Heights are from the mounting face, on the valve's axis.
- **Job:** carries gas from a surface-mount block past a diaphragm seat and back. 6,000 a year.
- **Block:** flange 28.5 mm square, 6.2 thick; four 4.7 holes on a 21.8 square, for M4 screws with 7 mm heads; 1.6 index hole at (12.4, 5). Ports of 4.6 at the centre and 7.75 off towards +X, with 7.8 x 1 gasket counterbores and sealing beads on 5.3.
- **Seat ring:** plastic, 8.6 across, 1.2 high at its shoulder, underside at 23; must be held for good.
- **Foils:** two, 20.7 across, rims at 25.2, free over 19.
- **Above them:** a holder and a bonnet spigot, both 20.95 across. The holder presses on the foils with a land from 19.4 to 20.3 across. The bonnet's flange starts at 37.3 and has two opposite 6 mm notches, at +Y and -Y, floors 9.9 from the axis, to stop it turning under 9 N m.
- **Nut:** M25 x 1, threaded from 28.2 to 36.2, pulling 8 kN.
- **Gas:** dry chlorine and hydrogen bromide, vacuum to 10 bar.

Halogen gas and a leak-tight finish call for remelted 316L bar, turned, milled on both ends, polished and electropolished.

- **Neck:** 21.6 mm, which leaves 1.1 mm beside the M4 heads.
- **Passages:** the centre one runs straight up to the seat. Gas returns through a ring chamber, 19 mm across and 1.5 deep, and a 4 mm hole drilled down from it at 7.1 mm off the axis. It meets the side port, so there is no blind end.
- **Seat pocket:** a lip 0.4 mm thick is staked 0.2 mm inward over the seat's shoulder. No extra ring stands in the gas.
- **Threaded rim:** the thread starts above a 23.6 mm relief. The wall there is 1.3 mm, and 8 kN over its 91 mm² gives 88 MPa.
- **Dogs:** two, 5.95 wide and 2.5 high, fit the bonnet's notches. 9 N m puts about 420 N on each, or 140 MPa. The foils' ledge is pressed harder, with about 285 MPa under the holder's narrow land, and may bed in.

CAD program (CadQuery, mm):

```python
"""Body. stake: how far the lip leans in over the seat's shoulder."""

import cadquery as cq

OUTER_D = 28.6  # outside of the nut; here only the length of the strip that cuts out the dogs
EDGE = 0.3
FIT = 0.05
FLANGE, FLANGE_H, FLANGE_R = 28.5, 6.2, 1.5
BOLT_PITCH, BOLT_HOLE = 21.8, 4.7
INDEX_AT, INDEX_D = (12.4, 5), 1.6
PORT_PITCH, BORE, SIDE_PORT_DEPTH = 7.75, 4.6, 5
GASKET_D, GASKET_DEPTH, BEAD_D, BEAD_R, BEAD_H = 7.8, 1, 5.3, 0.3, 0.15
NECK_D, NECK_TOP = 21.6, 22.7
BAND_D, BAND_FOOT, BAND_TOP = 25, 25, 27.5
BODY_THREAD = 25
BODY_H = 37
RELIEF_D, RELIEF_TOP = 23.6, 29.5
DOG_W, DOG_H = 6, 2.5  # two dogs on the rim key the bonnet to the body
LEDGE_D, LEDGE_Z = 21, 25.2
CHAMBER_D, CHAMBER_Z = 19, 23.7
BOSS_D, BOSS_TOP = 9.4, 24.8
SIDE_BORE, SIDE_X = 4, (CHAMBER_D + BOSS_D) / 4  # the side passage starts in the middle of the ring chamber
SEAT_D = 8.6
SEAT_Z = 23
SEAT_SHOULDER = 1.2
STAKE = 0.2


def section(*points):
    """Half section of a round piece, from (diameter, z) corners."""
    return cq.Workplane("XZ").polyline([(d / 2, z) for d, z in points]).close()


stake = STAKE

lip_root = SEAT_Z + SEAT_SHOULDER
body = (
    cq.Workplane("XY")
    .box(FLANGE, FLANGE, FLANGE_H, centered=(True, True, False))
    .edges("|Z").fillet(FLANGE_R)
    .faces(">Z").workplane()
    .rarray(BOLT_PITCH, BOLT_PITCH, 2, 2).hole(BOLT_HOLE)
    .faces(">Z").workplane()
    .pushPoints([INDEX_AT]).hole(INDEX_D)
)

# Neck, band, thread and the diaphragms' ledge
body = body.union(section(
    (0, FLANGE_H), (NECK_D, FLANGE_H), (NECK_D, NECK_TOP), (BAND_D, BAND_FOOT), (BAND_D, BAND_TOP - EDGE),
    (BAND_D - 2 * EDGE, BAND_TOP), (RELIEF_D, BAND_TOP), (RELIEF_D, RELIEF_TOP), (BODY_THREAD, RELIEF_TOP),
    (BODY_THREAD, BODY_H - (BODY_THREAD - RELIEF_D) / 2), (RELIEF_D, BODY_H), (LEDGE_D, BODY_H),
    (LEDGE_D, LEDGE_Z), (0, LEDGE_Z)).revolve(360, (0, 0, 0), (0, 1, 0)))

# Dogs
rim = cq.Workplane("XY", origin=(0, 0, BODY_H))
dogs = (
    rim.circle(RELIEF_D / 2).circle(LEDGE_D / 2).extrude(DOG_H)
    .intersect(rim.rect(DOG_W - FIT, OUTER_D).extrude(DOG_H))
)
body = body.union(dogs)

# Ring chamber and seat pocket
body = body.cut(section(
    (0, LEDGE_Z), (CHAMBER_D, LEDGE_Z), (CHAMBER_D, CHAMBER_Z), (BOSS_D, CHAMBER_Z), (BOSS_D, lip_root),
    (BOSS_D - 2 * stake, BOSS_TOP), (SEAT_D - 2 * stake, BOSS_TOP), (SEAT_D, lip_root), (SEAT_D, SEAT_Z),
    (0, SEAT_Z)).revolve(360, (0, 0, 0), (0, 1, 0)))

# W-seal counterbores with their round beads
bead = (
    cq.Workplane("XZ")
    .moveTo(BEAD_D / 2, GASKET_DEPTH - BEAD_H + BEAD_R)
    .circle(BEAD_R)
    .revolve(360, (0, 0, 0), (0, 1, 0))
)
gasket = cq.Workplane("XY").circle(GASKET_D / 2).extrude(GASKET_DEPTH)
body = (
    body.cut(gasket)
    .cut(gasket.translate((PORT_PITCH, 0, 0)))
    .union(bead)
    .union(bead.translate((PORT_PITCH, 0, 0)))
)

# Centre passage, side port and side passage
body = (
    body.cut(cq.Workplane("XY").circle(BORE / 2).extrude(BODY_H))
    .cut(cq.Workplane("XY").center(PORT_PITCH, 0).circle(BORE / 2).extrude(SIDE_PORT_DEPTH))
    .cut(cq.Workplane("XY", origin=(SIDE_X, 0, SIDE_PORT_DEPTH)).circle(SIDE_BORE / 2).extrude(CHAMBER_Z))
)

result = body
```
